The middle segment of a prosthetic index finger, between two rubber hinges. Sizes run from the root hinge's axis.

- The next axis is parallel, 23.3 mm on and 2.7 mm toward the palm; the finger turns 13° between them.
- The root hinge bends 75° and the far one 40°. The neighbours' faces take half of each. From 1.5 mm behind the root axis, the segment before has a heel that reaches 1 mm past that axis and stops this piece when straight; behind the far hinge, the tip's face begins 1 mm past the axis.
- Root hinge: two straps 3.25 mm wide, 11 mm across both, 1.5 mm thick, bonded from 1.5 to 7.5 mm. Far hinge: 2.4 mm straps, 10 mm across, bonded over 5 mm from 1.25 mm before its axis. Both have 0.5 mm barbs.
- A 0.7 mm closing cord enters through the root face 5.4 mm from its axis and leaves 1.7 mm in front of the far one; an opening cord passes 3.2 mm behind both.
- A 0.8 mm sensor lead enters centrally and leaves 1.1 mm toward the thumb.
- Neighbours are 15.8 and 14.5 mm wide.
- It bears 0.5 kg on its palm side, and 20 N backward at the fingertip, 44 mm out.
- Sweat; 60 °C. 50 a year.

Two hinges, two cords and a lead must share a piece about 15 mm wide, so their ways decide the inside. The hinge straps sit in slots near the edges, and a land of 4 to 5 mm between them leaves the middle to the lead. All three channels are 1.4 mm. The closing cord's root mouth flares to 2.2 mm, so that the cord bends over no sharp edge at the joint that turns most.

The faces lean 37.5° at the root and 20° at the far end, half of each joint's travel, so they meet their neighbours flat at full bend. Behind the far hinge a heel reaches 1 mm past the axis and stops the next segment when straight. With the closing cord taut in front, that keeps most of a backward knock off the rubber.

It is printed in PETG, which bears 60 °C, standing on its root so that slots and channels run upright. The slots' teeth catch the barbs, with 0.1 mm of play for adhesive. The outside tapers from 15.8 to 14.5 mm to run on into its neighbours.

The model, in build123d:

```python
"""Index medial."""

import math
from bisect import bisect
from collections import namedtuple
from itertools import accumulate
from build123d import *

PLAY = 0.2  # a side, between printed pieces
GAP = 1  # from a joint's axis to the faces beside its web
WEB_T, BRIDGE, BARB, WEB_PLAY, LIP = 1.5, 2.5, 0.5, 0.1, 0.3
HEEL_Y = 1.5
BORE, MOUTH_D, MOUTH_L = 1.4, 2.2, 2.5  # the channels of tendons and leads, and the flared mouths of the closing strand's
LEAD_Y, RETURN_Y = 2.2, 3.2  # a sensor's lead passes a web's bridge at LEAD_Y, and a tendon's opening strand crosses a joint RETURN_Y behind its web
CORD_D, KNOT_D, KNOT_L, KNOT_Y, KNOT_Z = 0.7, 2.4, 5.5, 2.9, 8.8  # the cord, its knot, and the floor of the knot's pocket under a fingertip
PAD_D = 5
PAD_TILT, PAD_BACK, PAD_Y = 40, 2.7, -4.5  # a finger's pad lies sunk in the slope of its tip, PAD_BACK from the end
Hinge = namedtuple("Hinge", "name reach width strap free embed bridge arm lead")
HINGES = (Hinge("base", 75, 12.5, 4.5, 1.5, 7, -1, 9.4, 0), Hinge("middle", 75, 11, 3.25, 1.5, 6, -1, 5.4, 0), Hinge("end", 40, 10, 2.4, 1.25, 5, 1, 1.8, 1.1))
Finger = namedtuple("Finger", "x z fan yaw tilt lengths curls width side")  # side: where its sensor's lead runs
FINGERS = {"index": Finger(27.5, 90.5, 8, 2.5, 1, (46, 23.5, 21), (27, 13, 0), 17.5, 1),
           "middle": Finger(7, 94.5, 3, 7.5, -9, (49, 27, 23), (24, 9, 0), 17.5, 1),
           "ring": Finger(-15, 94, -0.5, 15.5, -11, (41.5, 23.5, 22), (19, -2, 0), 16, -1),
           "little": Finger(-33, 92.5, 2, 18.5, -10, (32, 20, 21), (13, -5, 0), 15.5, -1)}
SEGMENTS = [[(0, 1.02, -11, 4.8, 2.8), (0.2, 0.99, -11.3, 4.9, 2.7), (0.55, 0.87, -9.8, 4.9, 2.3), (0.82, 0.89, -9.4, 5, 2.2), (1, 0.9, -9, 4.9, 2.2)],
            [(0, 0.9, -9, 4.9, 2.2), (0.33, 0.89, -9.2, 4.9, 2.2), (0.7, 0.84, -8.4, 4.9, 2.2), (1, 0.83, -7.8, 4.8, 2.2)],
            [(0, 0.83, -7.8, 4.8, 2.2), (0.45, 0.81, -7.9, 4.5, 2.2), (1, 0.7, -7.3, 3, 2)]]
DOME_L = 6.5
THUMB_SIDE = -1
THUMB_PAD, THUMB_KNOT = Pos(-2.2, 0.4, 63.3) * Rot(4, -25, 0), Pos(2, 1.5, 40) * Rot(0, -90, 0)
UP = (Align.CENTER, Align.CENTER, Align.MIN)


def row_at(rows, at, spans=None):
    """The row at a place between the given ones, on curves that pass through them and never overshoot."""
    spans = spans or [row[0] for row in rows]
    k = min(max(bisect(spans, at) - 1, 0), len(rows) - 2)
    rate = lambda i: [(b - a) / (spans[i + 1] - spans[i]) for a, b in zip(rows[i], rows[i + 1])]
    slope = lambda i: [2 * p * q / (p + q) if p * q > 0 else 0 for p, q in zip(rate(max(i - 1, 0)), rate(min(i, len(rows) - 2)))]
    h = spans[k + 1] - spans[k]
    t = (at - spans[k]) / h
    return [(1 + 2 * t) * (1 - t) ** 2 * a + t * (1 - t) ** 2 * h * p + t * t * (3 - 2 * t) * b + t * t * (t - 1) * h * q
            for a, b, p, q in zip(rows[k], rows[k + 1], slope(k), slope(k + 1))]


def spaced(rows, count):
    """Rows at even steps along the outline."""
    spans = [0, *accumulate(math.hypot(b[0] - a[0], max(abs(v - u) for u, v in zip(a[1:5], b[1:5]))) for a, b in zip(rows, rows[1:]))]
    return [row_at(rows, spans[-1] * k / (count - 1), spans) for k in range(count)]


def section(row, count, wall=0, relief=(), seam=90):
    """The outline of a row as one closed spline through count points, less a wall, with hollows and balls on its front."""
    z, x0, x1, y0, y1, front, back, mid = row
    fine = []
    for degrees in range(seam, seam + 361):
        c, s = math.cos(math.radians(degrees)), math.sin(math.radians(degrees))
        n, deep = (back, y1 - mid - wall) if s > 0 else (front, mid - y0 - wall)
        r = (abs(c) ** n + abs(s) ** n) ** (-1 / n)
        x = (x0 + x1) / 2 + ((x1 - x0) / 2 - wall) * r * c
        sunk = sum(depth * math.exp(-((x - u) / a) ** 2 - ((z - v) / b) ** 2) for u, v, a, b, depth in relief)
        fine.append(Vector(x, mid + deep * r * s + sunk * min(r * s, 0) ** 2, z))
    run = [0, *accumulate((b - a).length for a, b in zip(fine, fine[1:]))]
    spots = [(bisect(run, s := run[-1] * k / count) - 1, s) for k in range(count)]
    points = [fine[i] + (fine[i + 1] - fine[i]) * ((s - run[i]) / (run[i + 1] - run[i])) for i, s in spots]
    return Face(Wire([Edge.make_spline(points, periodic=True, parameters=list(range(count + 1)))]))


def spot(place, x=0, y=0, z=0):
    return (place * Pos(x, y, z)).position


def facing(point, way):
    """A place whose z points along way."""
    return Plane(point, z_dir=way).location


def block(xs, ys, zs, mode=Mode.ADD, at=Location()):
    with Locations(at * Pos(sum(xs) / 2, sum(ys) / 2, sum(zs) / 2)):
        Box(abs(xs[1] - xs[0]), abs(ys[1] - ys[0]), abs(zs[1] - zs[0]), mode=mode)


def channel(points, d, past=1.0):
    """A round passage through points, run out past its ends; past may be a pair, for its start and its end."""
    before, beyond = past if isinstance(past, tuple) else (past, past)
    runs = [before, *[d / 4] * (len(points) - 2), beyond]
    for a, b, before, beyond in zip(points, points[1:], runs, runs[1:]):
        a, b = Vector(a), Vector(b)
        with Locations(facing(a, b - a) * Pos(0, 0, -before)):
            Cylinder(d / 2, before + (b - a).length + beyond, align=UP, mode=Mode.SUBTRACT)


def notch(joint, side, lean, lane=(-30, 30), clear=0, heel=0, flare=0, mode=Mode.SUBTRACT):
    """Trims a piece back from a joint: leaning in front of the web, and behind it square, flared or to a heel of that depth. With clear, the cut follows the closed finger from that depth on."""
    k, closed = math.tan(math.radians(lean)), math.radians(2 * lean)
    back = [(heel, -GAP), (HEEL_Y, -GAP), (HEEL_Y, GAP)] if heel else [(30, GAP + (30 - HEEL_Y) * math.tan(math.radians(flare))), (HEEL_Y, GAP)]
    front = [(-clear, clear * k), (-clear - 30 * math.sin(closed), clear * k - 30 * math.cos(closed))] if clear else [(-40, 40 * k)]
    with BuildSketch(Plane(joint * Plane.YZ.offset(lane[0]).location)) as wedge:
        Polygon(*[(y, side * z) for y, z in [*back, (-GAP / k, GAP), *front, (front[-1][0], -30), (back[0][0], -30)]][::side], align=None)
    extrude(wedge.sketch, amount=lane[1] - lane[0], dir=joint.x_axis.direction, mode=mode)


def tongue_edge(hinge):
    """One edge of a web's tongue, as (x, depth): a waist, a barb that catches behind a tooth of the slot, and a lead-in."""
    half, embed = hinge.width / 2, hinge.embed
    return [(half, 0), (half, embed / 6), (half - BARB, embed / 2), (half, embed / 2), (half, embed * 3 / 4), (half - BARB, embed)]


def both_edges(edge):
    return edge + [(-x, z) for x, z in edge[::-1]]


def bridge_z(hinge):
    """From a joint's axis to where the bridge of its web begins."""
    return hinge.bridge * (hinge.free + hinge.embed - BRIDGE)


def web_slot(joint, side, hinge):
    """The toothed slot that a web's bridge snaps into and is bonded in, or the two for its straps. The lips flare, to lead the tongue in and let the web bend clear of the bond."""
    edge = [(hinge.width / 2 + WEB_PLAY, GAP - PLAY), *((x + WEB_PLAY, hinge.free + depth) for x, depth in tongue_edge(hinge)[1:])]
    half, land = WEB_T / 2 + WEB_PLAY, hinge.width / 2 - hinge.strap - WEB_PLAY
    with BuildPart(mode=Mode.PRIVATE) as slots:
        for plane, outline, reach in ((Plane.XZ, edge, half), (Plane.YZ, [(half + LIP, GAP - PLAY), (half + LIP, GAP), (half, hinge.free)], edge[0][0])):
            with BuildSketch(plane) as slot:
                Polygon(*[(x, side * z) for x, z in both_edges(outline)][::side], align=None)
            extrude(slot.sketch, amount=reach, both=True)
        if side != hinge.bridge:
            Box(2 * land, 30, 30, mode=Mode.SUBTRACT)
    add(joint * slots.part, mode=Mode.SUBTRACT)


def mouths(name, joint, side, hinge, lean=None):
    """Where the channels open in the face of a notch: the tendon's in front of the web, and the lead's on the web's neutral line, where its length doesn't change."""
    lean = math.radians(lean or hinge.reach / 2)
    return (spot(joint, 0, -hinge.arm * math.cos(lean), side * max(GAP, hinge.arm * math.sin(lean))),
            spot(joint, lead_side(name) * hinge.lead, 0, side * GAP))


def along(length, curl, s):
    """The place at s along a segment that curls toward the palm."""
    turn = math.radians(curl) * s / length
    return Pos(0, -s * math.sin(turn / 2), s * math.cos(turn / 2)) * Rot(math.degrees(turn), 0, 0)


def lead_side(name):
    return THUMB_SIDE if name == "thumb" else FINGERS[name].side


def past_bridge(name, joint, hinge):
    """Where a sensor's lead comes to lie beside the bridge of a web: in front of it in a finger, behind it in the thumb."""
    return spot(joint, lead_side(name) * hinge.lead, LEAD_Y if name == "thumb" else -LEAD_Y, bridge_z(hinge))


def lead_groove(name, joint, hinge):
    """Beside a bridge the lead's channel is open to the slot, so that no feather edge stands between them."""
    x, half = lead_side(name) * hinge.lead, BORE / 2 - PLAY
    block((x - half, x + half), (0, past_bridge(name, Location(), hinge).Y), (bridge_z(hinge) - hinge.bridge, bridge_z(hinge) + hinge.bridge * BRIDGE), Mode.SUBTRACT, joint)


def pad_place(name):
    return THUMB_PAD if name == "thumb" else Pos(0, PAD_Y, FINGERS[name].lengths[2] - PAD_BACK) * Rot(90 - PAD_TILT, 0, 0)


def knot_place(name):
    """The floor of the knot's pocket in a digit's tip, facing outward."""
    return THUMB_KNOT if name == "thumb" else Pos(0, KNOT_Y, KNOT_Z) * Rot(90, 0, 0)


def segment_ways(name, k):
    """The lines of the closing strand, the sensor's lead and the opening strand through a segment of a finger. In the tip both strands end at the knot, and the lead passes beside it."""
    f, (tendon, lead), back = FINGERS[name], mouths(name, Location(), 1, HINGES[k]), Vector(0, RETURN_Y, GAP)
    if k == 2:
        knot = knot_place(name) * Pos(0, -KNOT_D / 2)
        return [tendon, spot(knot, z=KNOT_L - CORD_D)], [lead, Vector(f.side * 2.6, -3.8, 5), Vector(f.side * 2.8, -3.8, KNOT_Z + 2), spot(pad_place(name), f.side * 1.2, -0.8)], [back, spot(knot, z=CORD_D + PLAY)]
    middle, joint = (along(f.lengths[k], f.curls[k], f.lengths[k] * share) for share in (0.5, 1))
    ends = mouths(name, joint, -1, HINGES[k + 1])
    past = [past_bridge(name, joint * Pos(0, 0, z), HINGES[1]) for z in (-BRIDGE - 1, 0) if k == 0]
    return [tendon, ends[0]], [lead, *past, ends[1]], [back, *[spot(middle, 0, RETURN_Y)] * (f.curls[k] > 15), spot(joint, *back)]


def flared_mouth(mouth, inside):
    """A channel widens toward a notch, so that the cord bends over no sharp edge."""
    with Locations(facing(mouth, mouth - inside)):
        Cone((BORE - PLAY) / 2, MOUTH_D - (BORE - PLAY) / 2, 2 * MOUTH_L, mode=Mode.SUBTRACT)


def digit_tip(name):
    """The seat of the grip sensor and its pad, and the pocket of the tendon's knot."""
    with Locations(pad_place(name)):
        Cylinder((PAD_D + PLAY) / 2, 5, align=UP, mode=Mode.SUBTRACT)
    with Locations(knot_place(name)):
        Cylinder((KNOT_D + PLAY) / 2, 15, align=UP, mode=Mode.SUBTRACT)


def segment_rows(name, k):
    """A segment's rows, with its heel or its dome."""
    f = FINGERS[name]
    length = f.lengths[k] + (-DOME_L if k == 2 else 2 * GAP)
    rows = [(s * length, -w * f.width / 2, w * f.width / 2, y0, y1, 2.1, back, 0.45 * y0 + 0.55 * y1) for s, w, y0, y1, back in SEGMENTS[k]]
    if k == 2:
        _, x0, x1, y0, y1, _, _, mid = rows[-1]
        for degrees in (20, 40, 60, 75, 86):
            out, rise, y = math.cos(math.radians(degrees)), math.sin(math.radians(degrees)), (y0 + y1) / 2
            rows.append((length + DOME_L * rise, x0 * out, x1 * out, y + (y0 - y) * out, y + (y1 - y) * out, 2, 2, y + (mid - y) * out))
    return spaced(rows, 16 if k == 2 else 10)


name = "index"
k = 1

length, curl = FINGERS[name].lengths[k], FINGERS[name].curls[k]
tendon, lead, back = segment_ways(name, k)
with BuildPart() as segment:
    loft([along(length, curl, row[0]) * section((0, *row[1:]), 16, seam=180) for row in segment_rows(name, k)])
    notch(Location(), 1, HINGES[k].reach / 2)
    web_slot(Location(), 1, HINGES[k])
    if k < 2:
        notch(along(length, curl, length), -1, HINGES[k + 1].reach / 2, heel=30)
        web_slot(along(length, curl, length), -1, HINGES[k + 1])
        flared_mouth(*tendon)
    else:
        digit_tip(name)
        block([x * FINGERS[name].side for x in (PLAY - BORE / 2, BORE)], (-HINGES[k].arm - PLAY, 0), (0, bridge_z(HINGES[k]) + BRIDGE), Mode.SUBTRACT)  # past the bridge, strand and lead run in a groove of the slot
    if k == 0:
        flared_mouth(*tendon[::-1])
        lead_groove(name, along(length, curl, length), HINGES[1])
    channel(tendon, BORE, (2, 1))
    channel(lead, BORE)
    channel(back, BORE)

result = segment.part
```
